We need 20,000 covers a year to close the underside of a hand-sized servo used outdoors, whose case must pass a 61 x 30 mm opening and may reach 7.5 mm below the seam. Measured from the seam plane and the case's centre, the case above has a lip of 58.1 x 27.1 mm reaching 1 mm down, four 2.2 mm screws with 4.2 mm heads rise at x ±11.5, y ±27 with their heads bearing 2.6 mm below the seam, and a rubber boot with a 6 x 3 mm waist sits centred on the seam in the end wall at -y. A 25 x 56 mm circuit board, its corners notched by 4.6 mm each way round the screws, has its underside 3.8 mm below the seam and must be held up against feet at x ±10.4, y -10.5 and 4.25, while motor tags reach 4.6 mm below the seam; the tool must open straight.

The cover has to clamp, locate and hold up the board in one piece, so it is a shallow tray moulded in PA6-GF30, with 0.5 degrees of draft and every feature facing the opening direction.

A recess in its 1.7 mm wall leaves a 0.85 mm rim outside the lip, with 0.08 mm of play a side. The 1.5 mm floor lies 0.3 mm below the motor tags. Four tapered pips, 1.1 mm high, rise from it under the board's feet. They are only 1 mm across at the tip, so they take little of the board's area.

Corner posts carry the screws. Each has a 4.4 mm pocket for the head and a 2.5 mm way for the shank, with 1.5 mm of plastic between head and post top. The outer corners are cut back by 4.5 mm over the lowest 1.6 mm. The boot's notch is open at the rim and 1.35 mm deep. With an equal half above, it squeezes the 3 mm waist by 0.3 mm.

The part in CadQuery (millimetres):

```python
"""Bottom cover. z = 0 is its underside; the seam plane is at z = 6.4."""

import cadquery as cq

LENGTH, WIDTH, CORNER_R = 60, 29, 1.3
LOWER_SEAM = 6.4
DRAFT = 0.5
WALL = 1.7
INSIDE_R = 0.45
RIM, LIP_H, LIP_PLAY, LEAD_IN = 0.85, 1, 0.08, 0.3  # stepped lip at the seam
SCREW_INSET = 3
SCREW_SEAT = 3.8
SCREW_CLEAR = 2.5
SCREW_HEAD_D = 4.2
SCREW_X, SCREW_Y = WIDTH / 2 - SCREW_INSET, LENGTH / 2 - SCREW_INSET
FLANGE_EDGE = 0.35
RELIEF, RELIEF_H = 4.5, 1.6
FLOOR_T, COVER_POST_R = 1.5, 3.2
EDGE = 0.2
PARTITION_Y = 4.8
PARTITION_T = 1.1
RIB_Y = -10.5
FEET_Y = (RIB_Y, PARTITION_Y - PARTITION_T / 2)
BOARD_Z = 2.6
PIP_X, PIP_D, PIP_TIP_D = 10.4, 2, 1  # pips in the cover press the board against the feet
WAIST = (6, 3)
WAIST_SQUEEZE = 0.3
SCREWS = [(x, y) for y in (-SCREW_Y, SCREW_Y) for x in (-SCREW_X, SCREW_X)]


def up(z):
    return cq.Workplane("XY", origin=(0, 0, z))


def down(z):
    return cq.Workplane(cq.Plane((0, 0, z), (-1, 0, 0), (0, 0, -1)))


def plan(inset=0.0):
    """The case's outline, moved in by inset."""
    return (
        cq.Sketch()
        .rect(WIDTH - 2 * inset, LENGTH - 2 * inset)
        .vertices()
        .fillet(max(CORNER_R - inset, 0.6))
        .reset()
    )


def room_plan(wall, post_r):
    """The room between the walls and the corner posts."""
    post = 2 * (SCREW_INSET + post_r)
    return (
        cq.Sketch()
        .rect(WIDTH - 2 * wall, LENGTH - 2 * wall)
        .rarray(WIDTH, LENGTH, 2, 2)
        .rect(post, post, mode="s")
        .reset()
        .vertices(cq.selectors.BoxSelector((-SCREW_X, -SCREW_Y, -1), (SCREW_X, SCREW_Y, 1)))
        .fillet(post_r)
        .reset()
        .vertices(">X or <X or >Y or <Y")
        .fillet(0.8)
        .reset()
    )


def boot_notch():
    return up(LOWER_SEAM).center(0, -LENGTH / 2).box(WAIST[0], 2 * WALL + 1, WAIST[1] - WAIST_SQUEEZE)


def cover_room():
    """The inside of the bottom cover, with the board's pips left standing."""
    step_z = LOWER_SEAM - LIP_H - LIP_PLAY
    room = (
        down(step_z)
        .placeSketch(room_plan(WALL, COVER_POST_R))
        .extrude(step_z - FLOOR_T, taper=DRAFT)
        .faces("<Z")
        .edges()
        .fillet(INSIDE_R)
    )
    rim = down(LOWER_SEAM).placeSketch(plan(RIM)).extrude(LOWER_SEAM - step_z)
    # lead-in for the board
    lead_in = (
        up(step_z - LEAD_IN)
        .placeSketch(
            room_plan(WALL + EDGE, COVER_POST_R + EDGE),
            room_plan(WALL - LEAD_IN, COVER_POST_R - LEAD_IN).moved(cq.Location((0, 0, LEAD_IN))),
        )
        .loft()
    )
    pip = cq.Solid.makeCone(PIP_D / 2, PIP_TIP_D / 2, BOARD_Z - FLOOR_T)
    pips = (
        up(FLOOR_T)
        .pushPoints([(x, y) for x in (-PIP_X, PIP_X) for y in FEET_Y])
        .eachpoint(lambda loc: pip.moved(loc), combine=False)
    )
    screw_holes = up(SCREW_SEAT).pushPoints(SCREWS).circle(SCREW_CLEAR / 2).extrude(step_z - SCREW_SEAT)
    return room.union(rim).union(lead_in).cut(pips).union(boot_notch()).union(screw_holes)


cover = (
    down(LOWER_SEAM)
    .placeSketch(plan())
    .extrude(LOWER_SEAM, taper=DRAFT)
    .faces("<Z")
    .edges()
    .fillet(FLANGE_EDGE)
)
reliefs = up(0).rarray(WIDTH, LENGTH, 2, 2).rect(2 * RELIEF, 2 * RELIEF).extrude(RELIEF_H)
screw_heads = up(0).pushPoints(SCREWS).circle(SCREW_HEAD_D / 2 + 0.1).extrude(SCREW_SEAT)

result = cover.cut(reliefs).cut(screw_heads).cut(cover_room())
```
